The front idler wheel of a rubber track is held by two parallel arms, which slide back and forth to set the track's tension. This is one arm. Zero is the idler's axis, and distances run rearward.

The arm slides in a fixed rectangular tube, 16 × 36 inside with corner radii of 2. With a new track the tube reaches from 149 to 334. From there the arm moves 20 back and 24 forward, and it mustn't come out of the tube's rear end. At zero it holds turned parts of 24.97 diameter. A 15 mm thick cross-plate is welded on its upper edge from 114 to 129.

The idler pushes back with 2.9 kN on the pair, and a screw 57 above the axis holds the cross-plate. Grit and water get into the tube. 400 a year.

Each arm takes 1.45 kN with an offset of 57 mm, so 83 N m of bending. A 15 × 35 flat standing on edge has about 28 MPa from that, and leaves 0.5 mm of play on every side in the tube. S355 flat bar comes close to size, so it is only sawn, drilled, and milled at the tail and along its edges.

The long edges are chamfered by 2. With square corners and 0.5 mm of play the arm would bind on the tube's 2 mm inside radii.

The arm runs 314 mm back from the axis. That gives 165 mm of guidance with a new track and 141 with a worn one, and brings the tail level with the tube's end when fully back. The tail has a 1 mm lead. In front, 22 mm of material stands beyond the axis. The 25 mm bore is reamed after the fork is welded, so that both arms line up.

The part in build123d (millimetres):

```python
"""Fork arm, lying on its side: the idler's axis is z, x runs rearward from it, and the arm's height is along y.

Only IDLER_X and GUIDE_END_X, the tube's rear end, count from the middle of the track.
"""

from build123d import *

PITCH = 60
LINKS = 40
TEETH = 13
CENTRES = (LINKS - TEETH) * PITCH / 2       # 810
IDLER_X = -CENTRES / 2
LEAD = 0.5                                                  # lead-in chamfers
AXLE_BORE = 25                              # for the turned parts at the idler's axis
ARM_W, ARM_H, ARM_EDGE = 15, 35, 2          # 0.5 of play a side in the guide; the chamfered edges clear its round corners
BACK = 20                                   # travel that slackens the track; the screw has 24 more, forward, to take up wear
GUIDE_END_X = -71
ARM_L = GUIDE_END_X - BACK - IDLER_X
ARM_NOSE, ARM_LEAD = 22, 1


def rims(builder, *circles):
    """The round edges about z that have the given (diameter, height)."""
    return [e for e in builder.edges().filter_by(GeomType.CIRCLE)
            if any(abs(2 * e.radius - d) < 0.001 and (e.arc_center - Vector(0, 0, z)).length < 0.001 for d, z in circles)]


with BuildPart() as arm:
    with BuildSketch():
        with Locations(((ARM_L - ARM_NOSE) / 2, 0)):
            Rectangle(ARM_L + ARM_NOSE, ARM_H)
        Circle(AXLE_BORE / 2, mode=Mode.SUBTRACT)
    extrude(amount=ARM_W / 2, both=True)
    chamfer(arm.edges().filter_by(Axis.Z).group_by(Axis.X)[-1], ARM_LEAD)
    chamfer(rims(arm, (AXLE_BORE, -ARM_W / 2), (AXLE_BORE, ARM_W / 2)), LEAD)
    with BuildSketch(Plane.YZ) as section:
        Rectangle(ARM_H, ARM_W)
        chamfer(section.vertices(), ARM_EDGE)
    extrude(amount=2 * ARM_L, both=True, mode=Mode.INTERSECT)

result = arm.part
```
